- Side connection on the pump tube of a vacuum oven, for a gauge, a vent valve or a spare. Three per oven: 1,200 a year.
- Outer end: KF16 flange to ISO 2861, closed by a standard clamp that has to fit round the flange's back.
- Inner end: joins the side of a stainless tube, 25 mm in diameter, square to its axis and over a 10 mm hole. The joint must be leak-tight.
- Two branches point sideways and one upward. At worst, all 3 kg of valves and hose hang on a sideways one: 30 N at its sealing face.
- Inside is vacuum below 0.05 mbar, with remains of air, nitrogen and water vapour.

Flange and stub are one piece turned from stainless steel 304 bar, so the only weld that can leak is the one on the tube.

ISO 2861 sets the outer end: 30 mm outside, a recess of 17.2 × 2.5 mm for the centring ring, a 3 mm rim and a back sloping at 15 degrees for the clamp. The sealing face is finished on the lathe.

The stub is 16 mm across with a 10 mm bore, which continues the tube's hole without a step. At the joint the hanging load gives 30 × 28 / 341 = 2.5 MPa, so strength doesn't decide its size.

The face stands 38 mm from the tube's axis. That leaves about 20 mm of plain stub between the flange's back and the tube, where the clamp finds room.

A saddle of 12.5 mm radius is milled across the inner end. The stub then touches the round tube all the way round, and the weld has no wide gap to fill.

The part in build123d (millimetres):

```python
"""Branch."""

from math import radians, tan
from build123d import *

PORT_D = 25
KF16 = (30, 17.2, 16, 10, 30)
KF_RIM, KF_RECESS, KF_TAPER = 3, 2.5, 15
BRANCH_OUT = 38


def make_kf_flange(outside, recess, tube, bore, length):
    """ISO 2861 (KF) flange with a weld stub; its sealing face is at z = 0 and looks up."""
    cone = (outside - tube) / 2 * tan(radians(KF_TAPER))
    with BuildPart() as flange:
        with BuildSketch(Plane.XZ):
            Polygon((bore / 2, -length), (tube / 2, -length), (tube / 2, -KF_RIM - cone), (outside / 2, -KF_RIM), (outside / 2, 0),
                    (recess / 2, 0), (recess / 2, -KF_RECESS), (bore / 2, -KF_RECESS), align=None)
        revolve(axis=Axis.Z)
    return flange.part


with BuildPart() as branch:
    add(make_kf_flange(*KF16))
    with Locations(Plane.YZ * Pos(0, -BRANCH_OUT)):
        Cylinder(PORT_D / 2, KF16[0], mode=Mode.SUBTRACT)  # saddle on the port tube

result = branch.part
```
